An instrument's sliding door is 345 mm wide and 10 mm deep, and a bright metallic line is wanted above and below its window. Each line fills a gap at least 3.5 mm high between window and frame, runs the door's full width and wraps round both ends to the rear face. Measured from the front face, the door offers a bonding surface 2.5 mm back; it is the front of a block 340 mm wide at the door's rear, whose ends lean in by 1° toward the front and whose front corners are rounded 0.7 mm. Hands brush the strip whenever the door is lifted. With two to a door, 3,000 are needed a year.

I mould it in ABS, which takes paint well, and paint it silver. It is a long, shallow channel, 345 mm long and 3.4 mm high, so it drops into the 3.5 mm gap. The web is 2.5 mm thick and lies flat on the bonding surface with its front flush. The two ends reach back the full 10 mm and are 2.1 mm thick at the rear. Their inner faces lean 3°, because the mould's halves shut on each other there and would rub on a steeper face. That leaves 0.4 mm at each end of the block at the rear and still clears it at the front. The outer upright corners are rounded 1.2 mm for the hand.

The part in FreeCAD (millimetres):

```python
"""Trim strip."""

import math
import FreeCAD as App
import Part
from FreeCAD import Vector

WIDTH = 345
HEIGHT = 200
WALL = 2.5
INSIDE_R = 0.7
RIB_DRAFT = 0.6
SHUT_OFF = 3
DOOR_T = 10
TRIM_H = 3.5
FACING_TIP = 2.1  # wall at the ends of window and trim strips


def rect(width, height, y):
    x, z = width / 2, height / 2
    return Part.makePolygon([
        Vector(-x, y, -z),
        Vector(x, y, -z),
        Vector(x, y, z),
        Vector(-x, y, z),
        Vector(-x, y, -z),
    ])


def prism(width, height, start, end, draft):
    """A block along y that narrows toward its end."""
    inset = abs(end - start) * math.tan(math.radians(draft))
    small = rect(width - 2 * inset, height - 2 * inset, end)
    return Part.makeLoft([rect(width, height, start), small], True, True)


def upright_edges(block, y):
    """The edges along z of the face at y."""
    return [
        e for e in block.Edges
        if all(abs(v.Y - y) < 1e-5 for v in e.Vertexes)
        and abs(e.Vertexes[0].X - e.Vertexes[-1].X) < 1e-5
    ]


def rounded_ends(width, height, draft):
    """A block from the door's back to the back of its facing, with its upright front edges rounded."""
    block = prism(width, height, DOOR_T, WALL, draft)
    return block.makeFillet(INSIDE_R, upright_edges(block, WALL))


def facing_hollow():
    return rounded_ends(WIDTH - 2 * FACING_TIP, HEIGHT, SHUT_OFF)


height = TRIM_H - 0.1

band = prism(WIDTH, height, DOOR_T, 0, RIB_DRAFT)
band = band.makeFillet(1.2, upright_edges(band, 0))
band = band.cut(facing_hollow())

result = band
Part.show(result)
```
